During a run, a laboratory rate table keeps its loading pin in a holder on the frame, and a switch there must see the pin before the drives may start. The frame offers a flat face with a 22 mm hole through its 12 mm aluminium wall, and three M4 threads on a 33 mm circle around it; behind the wall is open room. The pin has a 21.7 mm body and a 15.8 mm nose, 18 mm long, whose shoulder should rest 4 mm outside the face. A 3.5 mm spring ball, centred 6 mm from the nose's tip, stands out to 8.45 mm from the pin's axis and should hold the pin with about 10 N. The switch is an M8 x 1 inductive type, flush-mounting, with a 2 mm range. The pin goes in and out by hand at every change of test item; 40 holders are needed a year.

The pin is pushed in and pulled out daily, so the bore should resist wear: I turn the socket from 42CrMo4 and blacken it. A 46 mm flange, 4 mm thick, puts the pin's shoulder where it is wanted and takes three countersunk M4 screws, whose heads stay out of the pin's way. The 21.8 mm barrel passes through the wall.

The bore is 16 mm, 0.2 over the nose. Its floor lies 14.5 mm behind the frame's face and the pin's tip stops at 14, so the switch looks across 0.5 mm, well inside its 2 mm range. Behind the floor, 8.5 mm of M8 x 1 thread holds the switch.

A groove 17.6 mm across and 3 wide catches the ball. Its centre lies 0.3 mm deeper than the ball's, so the ball slides down the edge nearer the mouth and draws the pin almost home.

The model, in FreeCAD:

```python
"""Stowage socket."""

import math
import FreeCAD as App
import Part
from FreeCAD import Vector

STOW_HOLE = 22
STOW_FLANGE_D, STOW_FLANGE_T, STOW_PCD = 46, 4, 33
BUSH_BORE = 16
SWITCH_D = 8
SWITCH_GAP = 0.5
CLEAR = {2: 2.4, 3: 3.4, 4: 4.5, 5: 5.5, 6: 6.6}
SINK = 2.24  # ISO 10642 head, in diameters
DOWN = Vector(0, 0, -1)


def polar(d, angles):
    return [(d / 2 * math.cos(math.radians(a)), d / 2 * math.sin(math.radians(a))) for a in angles]


def circle_of(d, count, start=0):
    return polar(d, [start + k * 360 / count for k in range(count)])


def chamfered(outline):
    """Corners in the XZ plane of an outline of (diameter, z) or (diameter, z, chamfer)."""
    flat, out = [Vector(p[0] / 2, 0, p[1]) for p in outline], []
    for k, p in enumerate(outline):
        if len(p) > 2:
            for j in (k - 1, k + 1):
                out.append(flat[k] + (flat[j % len(flat)] - flat[k]).normalize() * p[2])
        else:
            out.append(flat[k])
    return out


def half_section(outline):
    points = chamfered(outline)
    return Part.Face(Part.makePolygon(points + points[:1]))


def holes(z, points, d, depth):
    """Cutters for holes that go down from z."""
    return [Part.makeCylinder(d / 2, depth, Vector(x, y, z), DOWN) for x, y in points]


def mouths(z, points, d):
    """Cutters for 90 degree countersinks."""
    return [Part.makeCone(d / 2, 0, d / 2, Vector(x, y, z), DOWN) for x, y in points]


def countersunk(z, points, d, depth):
    return holes(z, points, CLEAR[d], depth) + mouths(z, points, SINK * d)


STOW_HOLES = circle_of(STOW_PCD, 3, 90)
PIN_BODY_L = 25
PIN_NOSE_L = 18
PIN_L = PIN_BODY_L + PIN_NOSE_L
PLUNGER_AT = PIN_L - 6
DETENT_D, DETENT_W, DETENT_AT = BUSH_BORE + 1.6, 3, PLUNGER_AT + 0.3  # the ball bears on the groove's near edge and draws the pin home


def detent(z):
    """The groove in a bore's outline, toward -z."""
    return [(BUSH_BORE, z + DETENT_W / 2), (DETENT_D, z + DETENT_W / 2), (DETENT_D, z - DETENT_W / 2), (BUSH_BORE, z - DETENT_W / 2)]


STOWED_AT = STOW_FLANGE_T + PIN_BODY_L  # the outer end of the pin's body; the socket's z points outward from the frame's face
STOW_FLOOR, STOW_DETENT, STOW_END = STOWED_AT - PIN_L - SWITCH_GAP, STOWED_AT - DETENT_AT, -23
STOWAGE_SOCKET = [(BUSH_BORE, STOW_FLANGE_T, 1), *detent(STOW_DETENT), (BUSH_BORE, STOW_FLOOR), (SWITCH_D, STOW_FLOOR), (SWITCH_D, STOW_END),  # M8 x 1, for the switch
                  (STOW_HOLE - 0.2, STOW_END, 0.8), (STOW_HOLE - 0.2, 0), (STOW_FLANGE_D, 0), (STOW_FLANGE_D, STOW_FLANGE_T, 0.5)]

socket = half_section(STOWAGE_SOCKET).revolve(Vector(0, 0, 0), Vector(0, 0, 1), 360)
for cutter in countersunk(STOW_FLANGE_T, STOW_HOLES, 4, STOW_FLANGE_T):
    socket = socket.cut(cutter)

result = socket.removeSplitter()
Part.show(result)
```
